Needed: two a year of the piece that holds a prosthesis's shank tube under the knee and carries the knee's stops. Positions are (forward, up) from the knee axis.

- Tube: 34 mm outside, vertical, top at -35, crossed by a 6 mm spring pin at -60. It must be gripped without play.
- Side plates: inner faces 52.3 apart. Each has M6 at -50 and -70, and 8 mm dowels at (±7, -29).
- A 12 mm axle turns at (0, 0).
- The thigh arm, hub radius 19, swings 0 to 94.5°. Its pocket is 36 wide with a roof at 39; the gap at the pocket's front mouth, under a lip at (24, 32.5), must stay under 12 mm. A web 7 thick closes the pocket behind; with the knee straight it leans back 45°, and the plane of its front face runs through the axis.
- Straight stop: a 20° rubber wedge, 21 × 30, centred 26.7 from the axis, its rear face 45° behind vertical. 5.9 kN at each step.
- Bent stop: two pads 24 tall, 9 wide and 12.5 thick front to back, centred 52 below the axis and 20.5 either side of the middle; the arm meets them 26.6 behind the axis. About 6 kN together.

Both stops, the tube and the plates meet here, so one piece milled from 7075-T6 saves a joint between horn and tube clamp. The 5.9 kN comes back from the axle through the plates and their dowels.

A horn 30 wide rises into the arm's pocket. It is a solid sector of radius 38, 1 mm under the roof, and together with the wedge keeps the pocket's mouth filled as the knee bends. At 94.5° the horn alone would leave 22 mm open under the lip; the wedge cuts that to 9. The horn's rear face, 25° behind vertical, seats the wedge. A 12.5 mm hole lets the axle turn without rubbing.

Below, a 34.05 mm bore takes the tube, and a 2 mm slit with two M4 screws closes the play. The slit runs out under the 13 mm roof, which keeps the plates' seats apart at the dowels. Lower down they close with the bore, by up to about 0.05 mm, so the tube is clamped before the plates go on.

The dowel holes are reamed to 7.98, so that the pins press in here. The bent-stop pads sit in recesses 6.4 deep, open to the sides for the rubber to bulge. Behind, a slope meets the arm at 94.5° as the last stop.

The model, in CadQuery:

```python
"""Knee block. The origin lies on the tube's axis, 22 below the knee axis; x points forward and z up.

BLOCK_PINCH_Z and SAW_END count from this origin, the other heights from the knee axis.
"""

import math
import cadquery as cq

HARD_FLEXION = 94.5
LEAD_IN = 0.5
END_PLAY = 0.15  # beside each bush flange
CLEAR = {2.5: 2.9, 3: 3.4, 4: 4.5, 5: 5.5, 6: 6.6}
CROSS_PIN_D = 6
EDGE = 0.3  # edges are broken by so much
ARM_W = 50
ARM_ROOT, ARM_SLOPE = -34, 8  # where its underside leaves the web, and the degrees at which it rises from there
WEB_LEAN = 45
WEB_T = 7
BUSH_WALL = 1
KNEE_GAP = ARM_W + 2 * (BUSH_WALL + END_PLAY)
KNEE_FOOT = -82
KNEE_SCREWS = (-50, -70)
KNEE_DOWELS = [(-7, -29), (7, -29)]
KNEE_DOWEL_PRESS = 7.98
KNEE_DOWEL_HOLE = 15.5
BLOCK_TOP, BLOCK_FRONT, BLOCK_BACK = -22, 24, -20.5
BLOCK_H = BLOCK_TOP - KNEE_FOOT
BLOCK_SLAB, BLOCK_RING_D, BLOCK_PAD_W, BLOCK_BLEND, BLOCK_ROOF = 46, 39, 18, 7, 13
LUG_W, BLOCK_NOSE, BLOCK_PINCH_X, BLOCK_PINCH_Z, PINCH_SEAT, PINCH_TAP, SLIT = 16, 27, 22, (-36, -52), 8, 22, 2
SAW_D, SAW_IN, SAW_END = 63, 1.5, -26  # the slit runs out under the block's roof, so that the plates' seats stay apart at the dowels
HORN_W, HORN_R, HORN_BROW, HORN_HUB, HORN_FRONT = 30, 38, 20, 13, 23
HORN_ROOT, HORN_NECK, HORN_COVE, HORN_BLEND, HORN_HOLE = 4.5, 11, 6.5, 5, 12.5
STOP_PAD_ANGLE = 20
BUMPER_AT = 52
BUMPER_T = 12.5
BUMPER_SEAT_L = 26
BUMPER_SEAT_Y = 14.5
BUMPER_SEAT_R = 3.5
TUBE_D = 34
PYLON_SEAT = TUBE_D + 0.05  # the slit clamps close this play
KNEE_CROSS_PIN = -60  # the tube's cross pin in this block, behind the plates
SIDES = (-1, 1)


def flank(y):
    """A workplane on the leg's side, with its own z pointing away from the leg's middle and its own y up."""
    side = math.copysign(1, y)
    return cq.Workplane(cq.Plane((0, y, 0), (-side, 0, 0), (0, side, 0)))


def polar(radius, angle):
    return radius * math.cos(angle), radius * math.sin(angle)


def rounded_outline(corners):
    """A polygon from (x, y, corner radius)."""
    points = [c[:2] for c in corners]
    outline = cq.Sketch().polygon(points + points[:1])
    for x, y, radius in corners:
        if radius:
            outline = outline.vertices(cq.selectors.NearestToPointSelector((x, y, 0))).fillet(radius).reset()
    return outline


def web_back(x, flexion=0):
    """The height of the web's back, with the knee bent so far."""
    lean = math.radians(WEB_LEAN + flexion)
    return -(WEB_T + x * math.cos(lean)) / math.sin(lean)


def arm_under(x):
    """The height of the arm's underside, behind the web."""
    return web_back(ARM_ROOT) + (ARM_ROOT - x) * math.tan(math.radians(ARM_SLOPE))


def block_slab():
    """The knee block's upper part, in plan."""
    x, y = BLOCK_FRONT, KNEE_GAP / 2
    return rounded_outline([(BLOCK_BACK, -y, 1), (x, -y, 2), (x, -16, BLOCK_BLEND), (BLOCK_NOSE, -10, 2), (BLOCK_NOSE, 10, 2), (x, 16, BLOCK_BLEND), (x, y, 2), (BLOCK_BACK, y, 1)])


def block_skirt():
    """A clamp: a ring with its pinch lug in front, and pads for side plates."""

    def is_root(edge):
        c = edge.Center()
        return abs(math.hypot(c.x, c.y) - BLOCK_RING_D / 2) < 1e-4 and abs(c.y) > 1

    lug = cq.Workplane("XY").center(BLOCK_NOSE / 2, 0).rect(BLOCK_NOSE, LUG_W).extrude(-BLOCK_H)
    pads = cq.Workplane("XY").rect(BLOCK_PAD_W, KNEE_GAP).extrude(-BLOCK_H)
    skirt = cq.Workplane("XY").circle(BLOCK_RING_D / 2).extrude(-BLOCK_H).union(lug).union(pads)
    skirt = skirt.edges("|Z and >X").fillet(1.5)
    return skirt.edges("|Z").filter(is_root).fillet(BLOCK_BLEND)


def block_side():
    """From the side, about the knee's axis: the pad's seat, the horn's crown and brow, a cove over the lug, and behind the slope on which the arm lands."""
    crest = math.radians(90 + WEB_LEAN - STOP_PAD_ANGLE)
    brow = math.acos((HORN_FRONT - HORN_BROW) / (HORN_R - HORN_BROW))
    brow_x, brow_y = polar(HORN_R - HORN_BROW, brow)
    brow_mid = polar(HORN_BROW, brow / 2)
    neck = math.radians(WEB_LEAN + HARD_FLEXION) + math.acos(-WEB_T / HORN_HUB)
    back, front, foot = BLOCK_BACK - 3, BLOCK_NOSE + 3, KNEE_FOOT - 1
    cove = (HORN_FRONT, BLOCK_TOP - HORN_COVE)
    side = (
        cq.Workplane("XZ", origin=(0, KNEE_GAP, -BLOCK_TOP))
        .moveTo(*polar(HORN_R, crest))
        .lineTo(*polar(HORN_HUB, crest))
        .threePointArc(polar(HORN_HUB, (crest + neck) / 2), polar(HORN_HUB, neck))
        .lineTo(back, web_back(back, HARD_FLEXION))
        .lineTo(back, foot)
        .lineTo(front, foot)
        .lineTo(front, cove[1])
        .lineTo(*cove)
        .lineTo(HORN_FRONT, brow_y)
        .threePointArc((brow_x + brow_mid[0], brow_y + brow_mid[1]), polar(HORN_R, brow))
        .threePointArc(polar(HORN_R, (brow + crest) / 2), polar(HORN_R, crest))
        .close()
        .extrude(2 * KNEE_GAP)
    )
    for (x, z), radius in ((polar(HORN_HUB, crest), HORN_ROOT), (polar(HORN_HUB, neck), HORN_NECK), (cove, HORN_COVE)):
        corner = cq.selectors.NearestToPointSelector((x, 0, z - BLOCK_TOP))
        side = side.edges("|Y").edges(corner).fillet(radius)
    return side


def horn_section():
    """From the front, on the block's top."""
    half, foot, top = HORN_W / 2, HORN_W / 2 + HORN_BLEND + 1, HORN_R - BLOCK_TOP + 1
    return rounded_outline([(-foot, -1, 0), (foot, -1, 0), (foot, 0, 0), (half, 0, HORN_BLEND), (half, top, 0), (-half, top, 0), (-half, 0, HORN_BLEND), (-foot, 0, 0)])


BUMPER_SEAT_X = BUMPER_T - arm_under(-BUMPER_AT)


def bumper_seats():
    """Their floors; they are open to the block's sides."""
    return (
        cq.Sketch()
        .push([(s * KNEE_GAP / 2, -BUMPER_AT - BLOCK_TOP) for s in SIDES])
        .rect(KNEE_GAP - 2 * BUMPER_SEAT_Y, BUMPER_SEAT_L)
        .reset()
        .vertices()
        .fillet(BUMPER_SEAT_R)
        .reset()
    )


horn = cq.Workplane("YZ", origin=(BLOCK_BACK, 0, 0)).placeSketch(horn_section()).extrude(BLOCK_FRONT - BLOCK_BACK)
block = (
    cq.Workplane("XY")
    .placeSketch(block_slab())
    .extrude(-BLOCK_SLAB)
    .union(block_skirt())
    .union(horn)
    .intersect(block_side())
)

block = (
    block.copyWorkplane(cq.Workplane("YX", origin=(0, 0, -BLOCK_H)))
    .pushPoints([(0, 0)])
    .cskHole(PYLON_SEAT, PYLON_SEAT + 2 * LEAD_IN, 90, BLOCK_H - BLOCK_ROOF)
)

for d, z in ((HORN_HOLE, 0), (CROSS_PIN_D, KNEE_CROSS_PIN), *((6, z) for z in KNEE_SCREWS)):
    block = block.copyWorkplane(flank(KNEE_GAP / 2)).pushPoints([(0, z - BLOCK_TOP)]).hole(d, KNEE_GAP)

for s in SIDES:
    block = (
        block.copyWorkplane(flank(s * KNEE_GAP / 2))
        .pushPoints([(x, z - BLOCK_TOP) for x, z in KNEE_DOWELS])
        .cskHole(KNEE_DOWEL_PRESS, KNEE_DOWEL_PRESS + 2 * EDGE, 90, KNEE_DOWEL_HOLE)
    )

pinch = [(BLOCK_PINCH_X, z) for z in BLOCK_PINCH_Z]
block = block.cut(flank(-LUG_W / 2).pushPoints(pinch).circle(PINCH_SEAT / 2).extrude(20))
block = block.copyWorkplane(flank(-LUG_W / 2)).pushPoints(pinch).hole(CLEAR[4], LUG_W / 2)
block = block.copyWorkplane(flank(-LUG_W / 2)).pushPoints(pinch).hole(4, PINCH_TAP)

block = block.cut(cq.Workplane("YZ", origin=(BUMPER_SEAT_X, 0, 0)).placeSketch(bumper_seats()).extrude(-BUMPER_T))

slit = (
    cq.Workplane("XZ")
    .pushPoints([(PYLON_SEAT / 2 - SAW_IN + SAW_D / 2, SAW_END - BLOCK_H / 2)])
    .slot2D(BLOCK_H + SAW_D, SAW_D, 90)
    .extrude(SLIT / 2, both=True)
)
result = block.cut(slit)
```
